- Joins the front edge of a stainless worktop to the control panel below it, and closes the soffit between them.
- Datum: the line where the worktop's front face, carried on downward, meets the soffit's outer face; y to the rear, z up, x from the middle.
- The worktop's front face, 1.5 mm sheet, begins 1 mm above this line and leans back 21°. This part joins its inner side.
- The control panel begins at y = 39, z = -29. Its top flange, 1.5 mm thick and 24 mm wide, runs from there towards the datum line, on the underside of this part.
- Two M4 screws come through that flange from below at x = ±350, 13 mm from its rear corner. No hand can reach behind them, and the panel comes off for service.
- Side panels: inner faces at x = ±398.5.
- Carries half the panel's weight, some 20 N, and the push of hands on it. Wet, greasy air. 600 a year.

The two neighbours meet at an angle, so a strip with one fold of 74° serves. It is laser cut from 1.5 mm 304, like the sheets that it joins, and 797 mm long to fill the gap between the side panels.

Both legs are set 1.5 mm inside the outline. The worktop's face and the panel's flange then lie over them and keep their outer surfaces on the intended lines. The upper leg laps about 23 mm behind the worktop, enough for a row of spot welds. The lower leg, about 47 mm, reaches back to the panel's corner.

Nobody can hold a nut behind the soffit, so the lower leg has two 5.4 mm holes for M4 clinch nuts. These stay in place each time the panel is taken off, provided that they are of the hardened stainless grade sold for 304 sheet; ordinary ones do not bite in it.

The part in FreeCAD (millimetres):

```python
"""Nose rail."""

import FreeCAD as App
import Part
from FreeCAD import Vector

WIDTH = 800
TOP_T = 1.5
CLINCH_HOLE = {3: 4.2, 4: 5.4, 5: 6.4}  # by thread size
TOP_H = 290
INNER_W = WIDTH - 2 * TOP_T
X = Vector(1, 0, 0)
CROWN = Vector(0, 50, TOP_H)
NOSE = Vector(0, 32, 243)
NOTCH = Vector(0, 71, 214)
BEVEL = (CROWN - NOSE).normalize()
UNDERCUT = (NOSE - NOTCH).normalize()
LAP = 24
NOSE_SCREW_X, NOSE_SCREW_UP = 350, 13

SOFFIT = NOTCH + UNDERCUT * NOSE_SCREW_UP - NOSE
NOSE_SCREWS = [SOFFIT + X * x for x in (-NOSE_SCREW_X, NOSE_SCREW_X)]


def inset(points, t):
    """The corners of a line that runs t to the left of the given one."""
    along = [(b - a).normalize() for a, b in zip(points, points[1:])]
    n = [X.cross(d) for d in along]
    return [p + (a + b) * (t / (1 + a.dot(b))) for p, a, b in zip(points, n[:1] + n, n + n[-1:])]


def fillet_at(shape, point, radius):
    """Round the edge whose middle is nearest to the point."""
    edge = min(shape.Edges, key=lambda e: e.CenterOfMass.distanceToPoint(point))
    return shape.makeFillet(radius, [edge])


def folded(corners, t, length):
    """Sheet to the left of a line with one left-hand bend, at an inner radius of t."""
    other = inset(corners, t)
    outer_bend, inner_bend = corners[1], other[1]
    profile = Part.Face(Part.makePolygon(corners + other[::-1] + corners[:1]))
    sheet = profile.translated(X * (-length / 2)).extrude(X * length)
    sheet = fillet_at(sheet, outer_bend, 2 * t)
    return fillet_at(sheet, inner_bend, t)


# The worktop's undercut return is a strip of its own
rail = folded(inset([BEVEL * LAP, Vector(0, 0, 0), NOTCH - NOSE], TOP_T), TOP_T, INNER_W)
for point in NOSE_SCREWS:
    rail = rail.cut(Part.makeCylinder(CLINCH_HOLE[4] / 2, 3 * TOP_T, point, UNDERCUT.cross(X)))

result = rail
Part.show(result)
```
